Please design the upper cylinder wall of a helium cold head, 400 a year. A displacer with a plastic seal slides in it, 25 mm at 72 strokes a minute, in a bore of 60 mm.

The datum is the socket floor in the warm steel flange at the top, which laps the tube by 14 mm. The other socket floor, in a copper station at about 77 K, lies 147 mm below and laps it by 10 mm. Both sockets will be bored to suit your outside. The joints are made in the vacuum furnace.

Helium inside swings between 7 and 21 bar, and its relief valve opens at 27. Outside is vacuum. No more than 8 W may leak down the wall from the room-temperature end.

The wall has to be thick for the hone and thin for the heat leak. I use drawn 304 tube, 63 mm outside and 59.7 mm inside, sawn to 147 mm. The hone takes the last 0.3 mm out of the bore and leaves 1.5 mm of wall.

At 27 bar the hoop stress is 2.7 × 30 / 1.5 = 54 MPa, against about 205 MPa for 304 softened in the furnace. Pressure alone would allow a thinner wall. The extra metal keeps the tube stiffer and rounder under the hone.

Between the sockets 123 mm is free. With a section of 290 mm² and a mean conductivity of about 12 W/mK, some 6 W comes down from 300 to 77 K. Copper or aluminium would carry many times that.

Furnace heat can move a finished bore, so it is honed to 60 mm after brazing. The tube stays plain from end to end, with no step for the seal to cross.

The part in build123d (millimetres):

```python
"""First tube, its bore as honed after brazing. z = 0 is the cold end, in the copper station; the datum, the warm socket's floor, is at z = 147."""

from build123d import *

SHELL_Z = 7
SHELL_L = 333
CAP_H = 18
CAP_T = 3
CAP_Z = SHELL_Z + SHELL_L + CAP_H
NECK_L = 98
NECK_FLANGE_T = 10
NECK_SOCKET = 6
WARM_T = 16
NECK_Z = CAP_Z - CAP_T + NECK_L - NECK_SOCKET + NECK_FLANGE_T
WARM_Z = NECK_Z + WARM_T
BORE_1 = 60
TUBE_1 = 63
WARM_LAND = 6
STATION_1_Z = 280
STATION_1_T = 10
FLOOR_1 = STATION_1_Z + STATION_1_T
RUN_OUT_L = 30
TUBE_1_L = WARM_Z - WARM_LAND - FLOOR_1 - RUN_OUT_L


def section(*points):
    """A half section from radii and heights, to be revolved."""
    return Face(Wire.make_polygon([(r, 0, z) for r, z in points]))


def band(d0, d1, z0, z1, mode=Mode.ADD):
    revolve(section((d0 / 2, z0), (d1 / 2, z0), (d1 / 2, z1), (d0 / 2, z1)), Axis.Z, mode=mode)


d = TUBE_1
inside = BORE_1
length = TUBE_1_L

with BuildPart() as tube:
    band(inside, d, 0, length)

result = tube.part
```
